- Guides and backs the end stop of a robot's base turn, which may be hit from either side.
- Datum: the milled seat on the base, and the middle of the stop's path.
- Seat: six M16 threads in line at ±50, ±120 and ±190 mm; two 20 mm pins at ±155 mm, standing 25 mm high.
- A sliding dog travels 88 mm each way. Its foot is 110 × 70 mm and 17.4 mm high; above that it is 50 mm wide. It must not lift out.
- The dog's body is 60 mm long and meets a crush tube at either end: 50 mm across, 100 mm long, axis 90 mm above the seat.
- Each tube stands on an end plate held by four M16 screws, 66 and 102 mm up and 54 mm to each side.
- A crush tube folds at 210 kN.
- A finger sweeps over it, 125 mm above the seat.
- The robot's reducer turns beside it, about an upright axis 335 mm from the dog's path. It reaches 284 mm from that axis, down to 70 mm above the seat. Its stop block reaches 303 mm, down to 119 mm, and the screw heads under the block 301 mm, down to 109 mm.
- 400 a year.

A blow pushes the end plate outward, so the bracket is pulled between that plate and the base. Half the dog, its travel and one tube give 30 + 88 + 100 = 218 mm from the middle to each end.

The shape is a T-slot between four posts, which a sand casting in ductile iron gives with little machining. The sole, ends and slot are milled. The slot is 51 mm wide at its mouth and 72 mm below, under lips 18 mm thick.

Each post takes two plate screws. The tube's axis lies 24 mm above the lower ones and 12 mm below the upper ones, so each upper screw bears 210 × 24 / 36 / 2 = 70 kN, and each lower one 35 kN. The posts are braced toward the middle; between them the body is waisted to save iron.

The two pins take the blow in shear: 210,000 / (2 × 314) = 334 MPa, so they must be hardened. Their holes are 20.2 mm, so that the bracket drops over them. The six screw heads sink below the slot's floor, out of the dog's way. The top is at 120 mm, 5 mm under the finger.

The posts stand close to the reducer's screw heads. At 109 mm up, a sharp edge between a post's outer side and its brace would lie 143.8 mm along and 69.4 mm across from the middle, which leaves √(143.8² + (335 - 69.4)²) - 301 = 1.0 mm. A sand casting's tolerance can use that up. So these four edges are chamfered, by 5.4 mm at that height, which leaves √(149.2² + (335 - 69.4)²) - 301 = 3.6 mm.

CAD program (build123d, mm):

```python
"""Stop bracket."""

import math
from functools import cache
from typing import NamedTuple
from build123d import *

DRAFT = math.tan(math.radians(1.5))
STOCK = 4  # machining allowance on castings
METRIC = {3: (0.5, 2.5, 3.4, 5.5, 2.5, 6.5), 4: (0.7, 3.3, 4.5, 7, 3, 8), 5: (0.8, 4.2, 5.5, 8.5, 4, 10), 6: (1, 5, 6.6, 10, 5, 11),
          8: (1.25, 6.8, 9, 13, 6, 15), 10: (1.5, 8.5, 11, 16, 8, 18), 12: (1.75, 10.2, 13.5, 18, 10, 20),
          16: (2, 14, 17.5, 24, 14, 26), 20: (2.5, 17.5, 22, 30, 17, 33), 24: (3, 21, 26, 36, 19, 48)}
DRILL_POINT = 1 / math.tan(math.radians(70))
WAYS = {"+X": (1, 0, 0), "-X": (-1, 0, 0), "+Y": (0, 1, 0), "-Y": (0, -1, 0), "+Z": (0, 0, 1), "-Z": (0, 0, -1)}


def facing(way, x=0, y=0, z=0):
    """The plane through a point that looks along an axis."""
    return Plane((x, y, z), (0, 1, 0) if "X" in way else (1, 0, 0), WAYS[way])


def polar(radius, angle):
    return radius * math.cos(math.radians(angle)), radius * math.sin(math.radians(angle))


def ring(radius, count, start=0):
    return [polar(radius, start + 360 * k / count) for k in range(count)]


def grid(width, height, *more):
    return [(u * width / 2, v * height / 2, *more) for u, v in ((1, 1), (-1, 1), (-1, -1), (1, -1))]


class Bolts(NamedTuple):
    """A screwed joint. The face looks toward the heads, which bear `grip` above it; the threads lie below it."""
    face: Plane
    spots: list
    size: int
    grip: float
    length: float
    fine: float = 0  # pitch, if it isn't the coarse one

    @property
    def pitch(self):
        return self.fine or METRIC[self.size][0]

    @property
    def core(self):
        return self.size - self.fine if self.fine else METRIC[self.size][1]

    @property
    def thread(self):
        return self.length - self.grip + 2 * self.pitch

    @property
    def drilled(self):
        return self.thread + 2 * self.pitch

    def on(self, plane):
        return self._replace(face=Plane(plane.location * self.face.location))

    def places(self, height=0):
        return [self.face.location * Pos(u, v, height) for u, v in self.spots]


STOP_TRAVEL, CRUSH_TUBE, CRUSH_Z = 88, (50, 42, 100), 90
STOP_FLOOR, STOP_LIP, STOP_H, STOP_W = 28, (46, 64), 122, 140
DOG_L, DOG_W, DOG_FOOT, DOG_PLAY = 60, 50, (110, 70), 0.5
STOP_L = 2 * (STOP_TRAVEL + CRUSH_TUBE[2]) + DOG_L
STOP_SLOT = (DOG_W + 2 * DOG_PLAY, DOG_FOOT[1] + 4 * DOG_PLAY)  # its mouth and its undercut
STOP_PARTING, STOP_CHANNEL, STOP_POSTS = 10, 42, (310, 74, 50)  # width of the cast channel; room between the posts along and across, and length of their braces
STOP_SIDE = [(STOP_L / 2 + STOCK + 1, 72, 3), (100, 72, 30), (70, 56, 30)]
STOP_BEVEL = 64  # this far across begins the chamfer on the posts' braces, which clears the reducer's screw heads
STOP_BOLTS = Bolts(Plane.XY, [(x, 0) for x in (-190, -120, -50, 50, 120, 190)], 16, 11, 35)
STOP_DOWELS = ring(155, 2)
STOP_DOWEL_HOLE = 20.2  # in the bracket, which drops over them
STOP_PLATE = (80, STOP_W, 40)
STOP_ENDS = [Plane((side * STOP_L / 2, 0, CRUSH_Z), (0, 0, 1), (side, 0, 0)) for side in (-1, 1)]
STOP_PLATE_BOLTS = Bolts(Plane.XY, [(z - CRUSH_Z, y) for z in (66, 102) for y in (-54, 54)], 16, STOP_PLATE[2], 70)


def rounded(corners):
    """A face through corners (u, v) or (u, v, radius); a negative radius is a chamfer."""
    points = [Vector(*corner[:2]) for corner in corners]
    runs = []
    for k, corner in enumerate(corners):
        here = points[k]
        if len(corner) == 2:
            runs.append([here])
            continue
        back, on = (points[k - 1] - here).normalized(), (points[(k + 1) % len(points)] - here).normalized()
        if corner[2] < 0:
            runs.append([here - back * corner[2], here - on * corner[2]])
            continue
        half = math.radians(back.get_angle(on)) / 2
        reach = corner[2] / math.tan(half)
        runs.append([here + back * reach, here + (back + on).normalized() * corner[2] * (1 / math.sin(half) - 1), here + on * reach])
    edges = []
    for run, following in zip(runs, runs[1:] + runs[:1]):
        if len(run) > 1:
            edges.append(Edge.make_three_point_arc(*run) if len(run) == 3 else Edge.make_line(*run))
        edges.append(Edge.make_line(run[-1], following[0]))
    return Face(Wire(edges))


def inset(corners, by):
    """The same outline, smaller all round."""
    points = [Vector(*corner[:2]) for corner in corners]
    turn = math.copysign(1, sum(a.cross(b).Z for a, b in zip(points, points[1:] + points[:1])))
    out = []
    for k, corner in enumerate(corners):
        come, go = (points[k] - points[k - 1]).normalized(), (points[(k + 1) % len(points)] - points[k]).normalized()
        moved = points[k] + Vector(0, 0, turn).cross(come + go) * (by / (1 + come.dot(go)))
        out.append((moved.X, moved.Y, *[max(radius - by * math.copysign(1, turn * come.cross(go).Z), 1) for radius in corner[2:]]))
    return out


def spun(outline, plane=Plane.XY):
    """An outline of (radius, height), revolved about the plane's normal."""
    side = Plane(plane.origin, plane.x_dir, -plane.y_dir)
    return Solid.revolve(side * rounded(outline), 360, Axis(plane.origin, plane.z_dir))


def sleeve(outside, bore, z0, z1, plane=Plane.XY):
    return spun([(bore / 2, z0), (outside / 2, z0), (outside / 2, z1), (bore / 2, z1)], plane)


def prism(corners, z0, z1, plane=Plane.XY):
    return Solid.extrude(plane.offset(z0) * rounded(corners), plane.z_dir * (z1 - z0))


def conics(corners):
    """The edges of a section for a long loft; each arc is given as a conic, which keeps the loft's faces of low degree."""
    edges = []
    for edge in rounded(corners).edges():
        if edge.geom_type == GeomType.CIRCLE:
            half = edge.length / edge.radius / 2
            edge = Edge.make_bezier(edge @ 0, edge @ 0 + (edge % 0) * edge.radius * math.tan(half), edge @ 1, weights=[1, math.cos(half), 1])
        edges.append(edge)
    return edges


def stacked(levels, plane=Plane.XY, ruled=True, conic=False):
    """A loft through (height, outline) levels."""
    return Solid.make_loft([plane.offset(height) * (Wire(conics(corners)) if conic else rounded(corners).outer_wire()) for height, corners in levels], ruled)


def drafted(corners, z0, z1, plane=Plane.XY, parting=None, edge=0, slope=DRAFT):
    """A cast pad that has its outline at the parting (z0 if none is given) and leans in from there; `edge` breaks its free ends."""
    parting = z0 if parting is None else parting
    levels = [(parting, corners)]
    for end in {z0, z1} - {parting}:
        way, lean = math.copysign(1, end - parting), abs(end - parting) * slope
        steps = ((edge, 0), (0.3 * edge, 0.3 * edge), (0, edge)) if edge else ((0, 0),)
        levels += [(end - way * short, inset(corners, lean + more)) for short, more in steps]
    return stacked(sorted(levels), plane)


def join(*solids):
    for solid in solids:
        add(solid, clean=False)


def cut(*tools):
    add([solid for tool in tools for solid in (tool if isinstance(tool, (list, tuple)) else [tool])], clean=False, mode=Mode.SUBTRACT)


def tapped(*joints):
    holes = []
    for bolts in joints:
        r, core = bolts.size / 2, bolts.core / 2
        hole = spun([(0, 2), (r, 2), (r, -bolts.thread), (core, -bolts.thread), (core, -bolts.drilled), (0, -bolts.drilled - core * DRILL_POINT)])
        holes += [place * hole for place in bolts.places()]
    return holes


def cleared(bolts, sunk=0):
    """Clearance holes, with counterbores or spot faces `sunk` high."""
    r, bore = METRIC[bolts.size][2] / 2, METRIC[bolts.size][5] / 2
    top = [(r, bolts.grip), (bore, bolts.grip), (bore, bolts.grip + sunk), (0, bolts.grip + sunk)] if sunk else [(r, bolts.grip + 1), (0, bolts.grip + 1)]
    hole = spun([(0, -1), (r, -1), *top])
    return [place * hole for place in bolts.places()]


def at(plane, u=0, v=0, height=0, turn=0):
    return Plane(plane.location * Pos(u, v, height) * Rot(0, 0, turn))


SIDE_VIEW = facing("-Y")  # outlines in x and z, heights toward -Y


@cache
def stop_bracket_skin():
    (along, across, brace), lip, end = STOP_POSTS, STOP_LIP[1], STOP_L / 2 + 20
    half = STOP_SIDE + [(-x, y, r) for x, y, r in reversed(STOP_SIDE)]
    with BuildPart() as skin:
        join(drafted(half + [(-x, -y, r) for x, y, r in half], -STOCK, STOP_H - 2, parting=STOP_PARTING, edge=2))
        # the room between the posts widens toward both sides, which chamfers the braces' outer edges
        room = [(y, [(brace - along / 2 - more, lip, 20), (along / 2 - brace + more, lip, 20), (along / 2 + more, STOP_H), (-along / 2 - more, STOP_H)])
                for y, more in ((-STOP_BEVEL - 20, 20), (-STOP_BEVEL, 0), (STOP_BEVEL, 0), (STOP_BEVEL + 20, 20))]
        cut(stacked(room, SIDE_VIEW))
        cut(*[drafted(grid(2 * end, width), floor, STOP_H, slope=-DRAFT) for width, floor in ((across, lip), (STOP_CHANNEL, STOP_FLOOR + STOCK))])
    return skin.part


with BuildPart() as bracket:
    join(stop_bracket_skin())
    cut(prism(grid(2 * STOP_L, 2 * STOP_W), -10, 0), [prism(grid(2 * STOP_H, 2 * STOP_W), 0, 10, end) for end in STOP_ENDS])
    cut([prism(grid(2 * STOP_L, width), STOP_FLOOR, top) for width, top in zip(STOP_SLOT, (STOP_H, STOP_LIP[0]))])
    cut(cleared(STOP_BOLTS, STOP_FLOOR), [sleeve(STOP_DOWEL_HOLE, 0, -1, STOP_FLOOR + 1, at(Plane.XY, *spot)) for spot in STOP_DOWELS])
    cut(tapped(*map(STOP_PLATE_BOLTS.on, STOP_ENDS)))

result = bracket.part
```
